- Carries six brass M4 studs where a 400 V supply meets the motor's leads.
- Datum: centre of the underside. Studs at x = ±8 mm and y = -16, 0 and +16 mm.
- Stud heads are hexagons 7 mm across flats and 2.8 mm high, underneath. Nuts of 7 mm, 8 mm over the corners, clamp down on top.
- The installer tightens the nuts from above and can't reach the heads.
- Mounts with two M4 screws at x = ±21 mm, y = 0, on earthed metal bosses 9 mm across. An earthed metal floor lies 4 mm below the underside.
- Warm, sometimes damp air inside a closed box.

The nuts get tightened blind, so each stud head sits in a hexagonal pocket 7.3 mm across and 4 mm deep, which stops it turning. The head ends 1.2 mm inside the pocket and so keeps 5.2 mm from the earthed floor.

Under a clamped nut most thermoplastics creep and the joint loosens. I use a thermoset, bulk moulding compound, pressed in a heated mould. The body is 8 mm thick, which leaves 4 mm above each pocket to take the clamping.

Neighbouring nuts stand 16 - 8 = 8 mm apart. Dampness makes the surface the weak path, so ribs 2.5 mm high run between all studs and lengthen it to about 12 mm, the way round their ends. The underside has no ribs and its paths are shorter: 16 - 8.4 + 2 x 1.2 = 10 mm from head to head, and 4.3 + 1.2 = 5.5 mm from a middle head to the earthed boss beside it. For 400 V between studs and 230 V to earth, IEC 60664-1 asks at most 6.3 mm and 4 mm in damp, dirty air, so both are enough.

The body is 31 x 47 mm. Two ears, 4 mm thick, reach out to the mounting screws. Sides and holes have draft so that the piece leaves the mould. Without it the ribs would drag, so they too have 1.5° on each side and narrow from 2 mm at the foot to 1.87 mm at the top.

CAD program (CadQuery, mm):

```python
"""Terminal board."""

import math

import cadquery as cq

DRAFT = 1.5
M4_CLEAR = 4.5
BOARD_T = 8
BOARD_EAR_X = 21
STUD_PITCH = 16
STUD_SEAT = 4
STUDS = [(i * STUD_PITCH / 2, j * STUD_PITCH) for i in (1, -1) for j in (-1, 0, 1)]

outline = cq.Sketch().rect(2 * STUD_PITCH - 1, 3 * STUD_PITCH - 1).vertices().fillet(3)
board = cq.Workplane("XY").placeSketch(outline).extrude(BOARD_T, taper=DRAFT)

ears = (
    cq.Workplane("XY")
    .slot2D(2 * BOARD_EAR_X + 11, 11)
    .extrude(STUD_SEAT, taper=DRAFT)
)

# creepage ribs between the studs
long_rib = cq.Workplane("XY", origin=(0, 0, BOARD_T)).rect(2, 44).extrude(2.5, taper=DRAFT)
cross_ribs = (
    cq.Workplane("XY", origin=(0, 0, BOARD_T))
    .pushPoints([(0, -STUD_PITCH / 2), (0, STUD_PITCH / 2)])
    .rect(28, 2)
    .extrude(2.5, taper=DRAFT)
)

seats = (
    cq.Workplane("XY")
    .pushPoints(STUDS)
    .polygon(6, 2 * 3.65 / math.cos(math.pi / 6))
    .extrude(STUD_SEAT, taper=1)
)
holes = (
    cq.Workplane("XY")
    .pushPoints(STUDS + [(BOARD_EAR_X, 0), (-BOARD_EAR_X, 0)])
    .circle(M4_CLEAR / 2)
    .extrude(BOARD_T, taper=1)
)

result = board.union(ears).union(long_rib).union(cross_ribs).cut(seats).cut(holes)
```
